Please lay out the floor of the battery compartment in a pedestrian truck. Measure back from the front wall's rear face, and sideways from the centreline.

- The surrounding skirt's inner faces are 404 mm out. From 347 mm back they turn inward by 30°.
- Two batteries of 30 kg stand on it, held down by one M10 bolt, 169 mm back and 72 mm to the left.
- Two sprung castors hang below, each on four M10 screws from underneath: 225 and 305 mm out, 307.5 and 412.5 mm back. Their top plates end 427.5 mm back. Each pushes up with 0.4 kN, and about 1 kN on a bump.
- The steered drive swings in a 180 mm radius about a vertical axis 565 mm back, and is fitted from below.
- Two hydraulic hoses come down at the front wall, centred 119 mm to the right.

The floor also braces the skirt against knocks. 100 a year.

Everything here is a flat outline with holes, so this is one laser-cut plate of 12 mm S235, welded in along its front and sides. The thickness suits the threads: the castor screws and the battery bolt are tapped straight into it, and no nuts have to be held on the far side.

The outline follows the skirt's inner faces and stops 435 mm back, 7.5 mm behind the castor plates. Further back the drive needs the space. An arc of 190 mm radius about the steering axis is cut from the rear edge, which leaves 10 mm round the swinging drive. At the plate's end the arc is 139 mm wide each side of the centreline, so the castors keep full support.

At the front edge, a notch 90 mm wide and 60 mm deep lets the hoses down. Its 10 mm corner radii leave no sharp inside corner.

CAD program (build123d, mm):

```python
"""Floor. x points to the right, seen from the front, y back and z up. y = 0 lies 110 mm in front of the front wall's rear face, and z = 0 is the underside."""

import math
from build123d import *

SIDES = (-1, 1)
CUT = Mode.SUBTRACT
MAST_DEPTH = 100
BODY_X = 416
WALL_T = 10
WALL_BACK = MAST_DEPTH + WALL_T
SKIRT_T = 12
SKIRT_BEND = 25
CORNER_Y, TAIL_Y, TAPER = 460, 880, 30  # the tail narrows by TAPER degrees a side
FLOOR_T = 12
FLOOR_END = 545
DRIVE_ROOM = 190
HOSE_HOLE = (119, 136)
BATTERY_X = -72
DOOR_Y = (186, 372)
BATTERY_Y = sum(DOOR_Y) / 2
STEER_Y = 675
CASTOR_AT = (265, 470)
CASTOR_HOLES = (105, 80)


def holes(d, places):
    """Round holes in the sketch being drawn."""
    with Locations(*places):
        Circle(d / 2, mode=CUT)


def outline(*corners):
    """A face inside corners (x, y) or (x, y, radius)."""
    ends = []
    for before, corner, after in zip(corners[-1:] + corners[:-1], corners, corners[1:] + corners[:1]):
        at = Vector(corner[:2])
        back, on = (Vector(before[:2]) - at).normalized(), (Vector(after[:2]) - at).normalized()
        reach = corner[2] / math.tan(math.radians(back.get_angle(on)) / 2) if len(corner) > 2 else 0
        ends.append((at + back * reach, -back, at + on * reach))
    arcs = [Edge.make_tangent_arc(a, way, b) for a, way, b in ends if a != b]
    lines = [Edge.make_line(a[2], b[0]) for a, b in zip(ends, ends[1:] + ends[:1])]
    face = Face(Wire(arcs + lines))
    return face if face.normal_at().Z > 0 else -face


def plan(inset, front, draft=0, back=TAIL_Y):
    """The outline of the tail from y = front to y = back, inset from the skirt's outside; draft flares its sides toward the front."""
    side, corner = BODY_X - inset, CORNER_Y - inset * math.tan(math.radians(TAPER / 2))
    tail, radius = side - (back - inset - corner) * math.tan(math.radians(TAPER)), SKIRT_BEND + SKIRT_T - inset
    right = [(side + (corner - front) * math.tan(math.radians(draft)), front), (side, corner, radius), (tail, back - inset, radius)]
    return outline(*right, *[(-x, *rest) for x, *rest in right[::-1]])


CASTOR_BOLTS = [(s * CASTOR_AT[0] + i * CASTOR_HOLES[1] / 2, CASTOR_AT[1] + k * CASTOR_HOLES[0] / 2) for s in SIDES for i in SIDES for k in SIDES]

with BuildPart() as floor:
    with BuildSketch():
        add(plan(SKIRT_T, WALL_BACK))
        with Locations((0, FLOOR_END)):
            Rectangle(2 * BODY_X, TAIL_Y, align=(Align.CENTER, Align.MIN), mode=CUT)
        holes(2 * DRIVE_ROOM, [(0, STEER_Y)])
        with Locations((HOSE_HOLE[0], WALL_BACK)):
            RectangleRounded(90, 120, 10, mode=CUT)
        holes(10, [*CASTOR_BOLTS, (BATTERY_X, BATTERY_Y)])
    extrude(amount=FLOOR_T)

result = floor.part
```
